The upper plate of a theodolite turns about this spindle, which may shake no more than 1 minute of arc in its phosphor bronze socket, while a hand may push 1 N sideways 159 mm above the socket's top. From that top as datum, the socket tapers from 12 mm to 10 mm at 36 mm down, then runs on at 10 mm to its end at 74.75 mm; a shim chosen at fitting, 0.5 mm thick, carries the plate, which has a 13 mm bore, a recess 30.5 mm across with its floor at 3.25 mm up, a top face at 5.75 mm and three M2.5 threads at radius 10.5 mm. A washer on an M3 screw below the socket must stop the spindle lifting, with 0.15 mm of end play; 100 are needed a year, for outdoor use.

Shake decides this piece. A parallel spindle with 0.05 mm of play over 36 mm would rock nearly 5′. A cone can be lapped to its socket and set by the shim to a film of 0.005 mm: 0.005/36 rad is 0.5′. The material is brass, which runs well in bronze.

Only the 36 mm cone bears. Below it the tail is 9.5 mm thick, clear of the 10 mm bore, so there is no second fit to align. The tail ends 0.15 mm beyond the socket, which sets the end play when the washer is screwed up tight, and it is tapped M3.

At the top a 12.97 mm spigot centres the plate. A 30 mm flange, 2.5 mm thick, fills the recess flush and takes three countersunk screws. The 1 N push bends the 12 mm section to about 1 MPa.

Tail, cone and flange are turned in one chucking against the tailstock. The cone is then ground and lapped.

The part in OpenSCAD (millimetres):

```openscad
// Inner centre. Only its cone bears; the tail runs clear.
//
// The socket's top is at z = CENTRE_TOP, 67.25 above the origin; z points up.

$fn = 96;
eps = 0.01;

END_PLAY = 0.15;  // between the socket's lower end and the washer
PITCH = [[1.6, 0.35], [2, 0.4], [2.5, 0.45], [3, 0.5], [4, 0.7]];
CLEAR = [[1.6, 1.8], [2, 2.2], [2.5, 2.7], [3, 3.2], [4, 4.3]];
SUNK_HEAD = [[1.6, 3], [2.5, 4.7], [3, 5.6]];  // ISO 2009
PARTING_Z = 31;
ARM_ANGLES = [90, 210, 330];
ARM_TOP = 6;
FILM = 0.005;
SHIM_T = 0.5;
COLUMN_Z = PARTING_Z + ARM_TOP;
INNER_CONE = [10, 12];
INNER_CONE_L = 36;
CENTRE_TAIL = 7.5;
INNER_FLANGE_D = 30;
INNER_FLANGE_T = 2.5;
INNER_SCREW_R = 10.5;
PLATE_BORE = 13;
WASHER_SCREW_DEPTH = 9;
LIMB_Z = 104.5;
PLATE_GAP = 0.25;
DISC_TOP = 5.5;
CENTRE_TOP = LIMB_Z + PLATE_GAP - SHIM_T - COLUMN_Z;
INNER_END = -CENTRE_TAIL - END_PLAY;

function polar(r, angle) = [r * cos(angle), r * sin(angle)];

// The half section of a turned piece, through corners [diameter, z].
module section(corners) {
    polygon([for (c = corners) [c[0] / 2, c[1]]]);
}

// A blind thread, with the tapping drill's hole under it.
// Runs up from z = 0.
module tapped_hole(d, depth) {
    pitch = lookup(d, PITCH);
    translate([0, 0, -eps]) {
        cylinder(h = depth + eps, d = d);
        cylinder(h = depth + 1.5 * pitch + eps, d = d - pitch);
    }
}

// A clearance hole through a plate of thickness t, with a 90 degree
// countersink. Runs down from z = 0.
module csk_hole(d, t) {
    head_r = lookup(d, SUNK_HEAD) / 2;
    translate([0, 0, -t - eps])
        cylinder(h = t + 2 * eps, d = lookup(d, CLEAR));
    translate([0, 0, -head_r])
        cylinder(h = head_r + eps, r1 = 0, r2 = head_r + eps);
}

INNER_SCREWS = [for (a = ARM_ANGLES) polar(INNER_SCREW_R, a)];
stock = 0;

end = INNER_END;
top = LIMB_Z + DISC_TOP - COLUMN_Z;
tail = INNER_CONE[0] - 0.5;
spigot = PLATE_BORE - 0.03;
low = INNER_CONE[0] - FILM + stock;
high = INNER_CONE[1] - FILM + stock;

module centre() {
    difference() {
        rotate_extrude()
            section([
                [0, end],
                [tail - 1, end],
                [tail, end + 0.5],
                [tail, CENTRE_TOP - INNER_CONE_L],
                [low, CENTRE_TOP - INNER_CONE_L],
                [high, CENTRE_TOP],
                [high, CENTRE_TOP + SHIM_T],
                [spigot, CENTRE_TOP + SHIM_T],
                [spigot, top - INNER_FLANGE_T],
                [INNER_FLANGE_D, top - INNER_FLANGE_T],
                [INNER_FLANGE_D, top],
                [0, top]
            ]);

        for (p = INNER_SCREWS)
            translate([p[0], p[1], top])
                csk_hole(2.5, INNER_FLANGE_T);

        translate([0, 0, end])
            tapped_hole(3, WASHER_SCREW_DEPTH);
    }
}

centre();
```
